- One of two side plates that hold a small video camera in an aircraft's nose and shield it in a crash.
- Datum: the camera's tilt axis, x aft, z up.
- The main plate's top is at z = -12.5 and the plate is 3 mm thick. Its slot for this part is 2.7 mm wide with round ends, 10 mm long and centred at x = 6.5.
- The top plate's underside is at z = 12.5 and the plate is 2 mm thick. Its slot is 2.7 mm wide and 9 mm long, centred at x = 17.
- A soft plug for the camera's screw fills a window with corners at (-6, ±4.5), (-3, ±6.3), (1, ±4.5) and (4.2, 0), rounded 2 mm.
- The lens barrel is 14 mm across and ends at x = -13 when level. It tilts up to 40 degrees.
- Dry weather; no conductive dust at the router.
- 4,000 a year.

The two deck plates already trap whatever stands between them, so the cheek needs no screws. A tab at the bottom and one at the top drop into the slots. They stop 0.2 mm short of the plates' far faces, so nothing stands proud.

It is routed from 2.5 mm phenolic laminate, which leaves 0.2 mm of play in the 2.7 mm slots. At the tabs' roots the cutter leaves reliefs of 1.2 mm radius, and the shoulders can sit flat on the plates.

The front edge bulges to 14.7 mm ahead of the axis, 1.7 mm past the level lens, so the cheek meets a wall first. Near 28 degrees of tilt the barrel's edge comes level with it, and the shield is then marginal.

The soft plug's window has 2 mm corners that the cutter can follow. A small triangular window and two narrow slots are cut near the front edge. The part is flat, and the same piece serves both sides.

The part in build123d (millimetres):

```python
"""Camera cheek. Lies flat, with the camera's axis at its origin."""

from build123d import *

FOOT_H, PLATE_T, ARM_T, STANDOFF_L, TOP_T = 4, 3, 7, 25, 2
Z_CLAMP = FOOT_H
Z_ARM = Z_CLAMP + PLATE_T
Z_MAIN = Z_ARM + ARM_T
Z_DECK = Z_MAIN + PLATE_T
Z_TOP = Z_DECK + STANDOFF_L
Z_ROOF = Z_TOP + TOP_T
CORNER_R = 2
VENT_R = 1.3
CHEEK_T = 2.5
TAB_PLAY = 0.2
TAB_RELIEF_R = 1.2
TOP_TAB, LOW_TAB = (-95, -88), (-106, -98)
CHEEK_FRONT = [(-106, Z_TOP), (-110, 41.5), (-117.5, 40), (-123.5, 26), (-117, 22), (-114, Z_DECK)]
CHEEK_BACK = [(-92, Z_DECK), (-95, 22), (-95, 29), (-93, 34), (-88, 38), (-84, 39.5), (-84, Z_TOP)]
CHEEK_WINDOWS = [[(-121, 26.5), (-116.5, 24.5), (-116.5, 36)]]
CHEEK_EYES = [(-111.5, 20.5, 4.5), (-113.5, 38, 4)]  # x, z, length
CAMERA_AT = (-108.5, 29.5)
INSERT_EDGE = [(-6, -4.5), (-3, -6.3), (1, -4.5), (4.2, 0), (1, 4.5), (-3, 6.3), (-6, 4.5)]  # from the camera's axis


def outline(points, radius=0):
    """A face with these corners, rounded."""
    area = sum(a[0] * b[1] - b[0] * a[1] for a, b in zip(points, [*points[1:], points[0]]))
    with BuildSketch() as face:
        Polygon(*(points if area > 0 else points[::-1]), align=None)
        if radius:
            fillet(face.vertices(), radius)
    return face.sketch


low, high = Z_MAIN + TAB_PLAY, Z_ROOF - TAB_PLAY
tabs = [[(LOW_TAB[0], Z_DECK), (LOW_TAB[0], low), (LOW_TAB[1], low), (LOW_TAB[1], Z_DECK)],
        [(TOP_TAB[1], Z_TOP), (TOP_TAB[1], high), (TOP_TAB[0], high), (TOP_TAB[0], Z_TOP)]]
here = lambda points: [(x - CAMERA_AT[0], z - CAMERA_AT[1]) for x, z in points]
with BuildPart() as cheek:
    with BuildSketch():
        add(outline(here(CHEEK_FRONT + CHEEK_BACK), VENT_R))
        add([outline(here(tab)) for tab in tabs])
        reliefs = [(x + side * TAB_RELIEF_R, z) for tab, z in ((LOW_TAB, Z_DECK), (TOP_TAB, Z_TOP)) for x, side in zip(tab, (-1, 1))]
        with Locations(*here(reliefs)):
            Circle(TAB_RELIEF_R, mode=Mode.SUBTRACT)
        add([outline(INSERT_EDGE, CORNER_R), *[outline(here(w), VENT_R) for w in CHEEK_WINDOWS]], mode=Mode.SUBTRACT)
        for x, z, length in CHEEK_EYES:
            with Locations(*here([(x, z)])):
                SlotOverall(length, 1.8, mode=Mode.SUBTRACT)
    extrude(amount=CHEEK_T)

result = cheek.part
```
